This part closes the back of a servo motor over its encoder and carries the encoder cable's entry. Positions are rearward from the housing's rear face; x and y from the axis, y up.

- Outline: continue the housing's, 60 mm square with cut-back corners. Length at most 35.
- Housing threads: four M3 at radius 31.9, a quarter turn apart, the first at (-17.2, 26.9).
- Bearing shield: spigot 51.9 mm to 6.5, with an O-ring; flange 57 mm to 1.5; ears of 2.3 mm radius at (15.2, 25.6), 90° and 180° on, the middle one with a 2 mm dowel to 4, the others with screw heads to 3.1.
- Encoder: 45.8 mm across, reaching 15.9.
- Cable entry on top: 18.6 x 26 mm, centred at 9.6 and x = 3, two M2.5 screws, at 4.2, x = -6.4 and at 15, x = 12.4. The plug goes down at 10.4, x = 0, and is 10 x 3.2 mm.
- IP67. 50,000 a year.

A deep cup with ribs, pockets and a pad suits die casting in A380. It is painted, then only the faces that fit or seal, the flange's recess, the port and the holes are cut.

The mouth is bored to 52 mm, 7 mm deep, for the spigot and its O-ring. Ahead of that a 57.6 mm recess and three pockets clear the shield's flange, ears and screws, so the cover lands on the housing alone. The price is a rim of only 1.1 mm between the ribs, over the first 1.8 mm.

It is 21 mm long with a 2.2 mm end wall, which leaves 2.9 mm behind the encoder. Outside faces have 1° of draft. The screw ribs end at 15.6, which sinks the heads below the rear face.

A pad milled flat at y = 32 gives the cable entry's gasket one plane. The port in it is 12 x 6 mm, so the plug passes with 1 mm or more at each side.

CAD program (build123d, mm):

```python
"""Rear cover. The housing's rear face is at z = -85, and rearward is -z; x and y are from the axis, y up."""

import functools
import math
from build123d import *

SQUARE = 60
EDGE = 0.3  # edge break and lead-in
SEAM_Z = -85
REAR_Z = -106
VALLEY_R = 29.9
VALLEY_FILLET = 1
SCREW_RIB, SCREW_RIB_R = 20.1, 3
PLAIN_RIB, PLAIN_RIB_R = 19.2, 2.5
RIB_ROOT = 15
RIB_DRAFT = 2
TIE_AT = (-17.2, 26.9)
TIE_HOLE = 3.4
DOWEL_D = 2
DOWEL_Z = -89
STOCK = 0.4
CORE_DRAFT = 1.5
SHIELD_FLANGE_D, SHIELD_FLANGE_Z = 57, -86.5
EAR_AT = (15.2, 25.6)
SPIGOT_D = 52
COVER_DRAFT = 1
COVER_END_T = 2.2
COVER_SEAT_DEPTH = 7
FLANGE_ROOM, EAR_POCKET_Z = 0.3, -88.5  # the cover lands on the housing, clear of the shield's flange, ears and screws
EAR_POCKET_R, EAR_POCKET_DRAFT = 3, 5  # at the mouth; ears and pockets both stay as cast, and the pockets' corners clear the ears' root radii
TIE_SEAT_Z = -100.6
RELIEF_R, RELIEF_X = 28.8, -13.9
PAD_X, PAD_Y, PAD_Z = (-10.5, 16.3), 32, -105
PORT_Z, PORT, PORT_R = -95.4, (12, 6), 2  # the encoder cable's plug goes down through it
BLOCK_SCREW_D = 2.5
BLOCK_THREAD = 3.8
SIGNAL_X = -94.6
SIGNAL_Y = 3
SIGNAL_SCREWS = ((5.4, -9.4), (-5.4, 9.4))
PITCH = {2: 0.4, 2.5: 0.45, 3: 0.5, 4: 0.7}
UP = (Align.CENTER, Align.CENTER, Align.MIN)
DOWN = (Align.CENTER, Align.CENTER, Align.MAX)


def lean(height, degrees):
    return abs(height) * math.tan(math.radians(degrees))


def polar(radius, degrees):
    return radius * math.cos(math.radians(degrees)), radius * math.sin(math.radians(degrees))


def turned_by(point, degrees):
    return polar(math.hypot(*point), math.degrees(math.atan2(point[1], point[0])) + degrees)


def drilled(d, thread):
    """Depth of the tap drill under a blind thread."""
    return thread + 2 * PITCH[d]


TIES = [turned_by(TIE_AT, 90 * k) for k in range(4)]
EARS = [turned_by(EAR_AT, 90 * k) for k in range(3)]
SHIELD_SCREWS, DOWEL_AT = EARS[::2], EARS[1]
SIGNAL_TAPS = [(SIGNAL_Y + y, SIGNAL_X + x) for x, y in SIGNAL_SCREWS]


def half_section(*points):
    """A section of (radius, z) points, to be revolved about z."""
    with BuildSketch(Plane.XZ) as section:
        Polygon(*points, align=None)
    return section.sketch


@functools.cache
def tapped_hole(d, thread):
    """A blind tapped hole from z = 0 down, with the tap drill's run-on."""
    core, depth = (d - PITCH[d]) / 2, drilled(d, thread)
    with BuildPart() as hole:
        revolve(half_section((0, 0), (d / 2, 0), (d / 2, -thread), (core, -thread), (core, -depth), (0, -depth - lean(core, 20))), Axis.Z)
    return hole.part


def top_face(x, z, y):
    """A place on the motor's top, with its z pointing up."""
    return Plane((x, y, z), x_dir=(1, 0, 0), z_dir=(0, 1, 0))


def body_outline():
    splay = lean(SQUARE / 2 - RIB_ROOT, RIB_DRAFT)
    with BuildSketch() as rib:
        Polygon((-SCREW_RIB - splay, RIB_ROOT), (PLAIN_RIB + splay, RIB_ROOT), (PLAIN_RIB, SQUARE / 2), (-SCREW_RIB, SQUARE / 2), align=None)
        fillet(rib.vertices().group_by(Axis.Y)[-1].sort_by(Axis.X)[0], SCREW_RIB_R)
        fillet(rib.vertices().group_by(Axis.Y)[-1].sort_by(Axis.X)[-1], PLAIN_RIB_R)
    with BuildSketch() as outline:
        Circle(VALLEY_R)
        with PolarLocations(0, 4):
            add(rib.sketch)
        fillet([v for v in outline.vertices() if abs(math.hypot(v.X, v.Y) - VALLEY_R) < 0.01], VALLEY_FILLET)
    return outline.sketch


@functools.cache
def cover_casting():
    mouth, length = SPIGOT_D / 2 - STOCK / 2, SEAM_Z + STOCK - REAR_Z
    floor, recess, ledge = REAR_Z + COVER_END_T, SHIELD_FLANGE_D / 2 + FLANGE_ROOM - STOCK, SHIELD_FLANGE_Z - FLANGE_ROOM + STOCK
    with BuildPart() as casting:
        extrude(Pos(Z=SEAM_Z + STOCK) * body_outline(), length, dir=(0, 0, -1), taper=COVER_DRAFT)
        # the pad under the cable entry
        with BuildSketch(Plane.XY.offset(PAD_Z)):
            with Locations((PAD_X[0], SPIGOT_D / 2)):
                Rectangle(PAD_X[1] - PAD_X[0], PAD_Y + STOCK / 2 - SPIGOT_D / 2, align=Align.MIN)
        extrude(amount=SEAM_Z + STOCK - PAD_Z, taper=-COVER_DRAFT)
        # each screw rib ends short, to sink its screw's head
        with BuildSketch(Plane.XY.offset(TIE_SEAT_Z)) as relief:
            with Locations((RELIEF_X, SQUARE / 2 + 5)):
                Rectangle(8, 16, align=Align.MAX)
            Circle(RELIEF_R, mode=Mode.SUBTRACT)
            fillet(relief.vertices().group_by(Axis.X)[-1].sort_by(Axis.Y)[0], 0.8)
        pocket = extrude(amount=REAR_Z - TIE_SEAT_Z - 1, taper=-CORE_DRAFT, mode=Mode.PRIVATE)
        with PolarLocations(0, 4):
            add(pocket, mode=Mode.SUBTRACT)
        revolve(half_section((0, SEAM_Z + STOCK), (recess, SEAM_Z + STOCK), (recess - STOCK / 2, ledge), (mouth, ledge), (mouth - lean(floor - ledge, CORE_DRAFT), floor), (0, floor)),
                Axis.Z, mode=Mode.SUBTRACT)
        # pockets for the shield's ears and screws
        for ears, z in ((SHIELD_SCREWS, EAR_POCKET_Z), ([DOWEL_AT], SHIELD_FLANGE_Z - FLANGE_ROOM - STOCK)):
            with Locations(*[(x, y, z) for x, y in ears]):
                Cone(EAR_POCKET_R - lean(SEAM_Z + STOCK - z, EAR_POCKET_DRAFT), EAR_POCKET_R, SEAM_Z + STOCK - z, align=UP, mode=Mode.SUBTRACT)
        fillet([e for e in casting.edges().filter_by(GeomType.CIRCLE) if abs(e.center().Z - floor) < 0.01], 1.5)
    return casting.part


seat, recess, ledge = SPIGOT_D / 2, SHIELD_FLANGE_D / 2 + FLANGE_ROOM, SHIELD_FLANGE_Z - FLANGE_ROOM
with BuildPart() as cover:
    add(cover_casting())
    revolve(half_section((0, SEAM_Z + 1), (SQUARE, SEAM_Z + 1), (SQUARE, SEAM_Z), (recess, SEAM_Z), (recess, ledge), (seat + EDGE, ledge), (seat, ledge - 2 * EDGE),
                         (seat, SEAM_Z - COVER_SEAT_DEPTH), (0, SEAM_Z - COVER_SEAT_DEPTH)), Axis.Z, mode=Mode.SUBTRACT)
    split(bisect_by=top_face(0, 0, PAD_Y), keep=Keep.BOTTOM)
    with Locations(*[(x, y, SEAM_Z) for x, y in TIES]):
        Cylinder(TIE_HOLE / 2, SEAM_Z - TIE_SEAT_Z + 0.5, align=DOWN, mode=Mode.SUBTRACT)
    with Locations((*DOWEL_AT, SEAM_Z)):
        Cylinder(DOWEL_D / 2 + 0.05, SEAM_Z - DOWEL_Z + 1, align=DOWN, mode=Mode.SUBTRACT)
    # port and screw holes under the cable entry
    with BuildSketch(top_face(0, PORT_Z, PAD_Y)):
        RectangleRounded(*PORT, PORT_R)
    extrude(amount=-9, mode=Mode.SUBTRACT)
    with Locations(*[top_face(x, z, PAD_Y) for x, z in SIGNAL_TAPS]):
        add(tapped_hole(BLOCK_SCREW_D, BLOCK_THREAD), mode=Mode.SUBTRACT)

result = cover.part
```
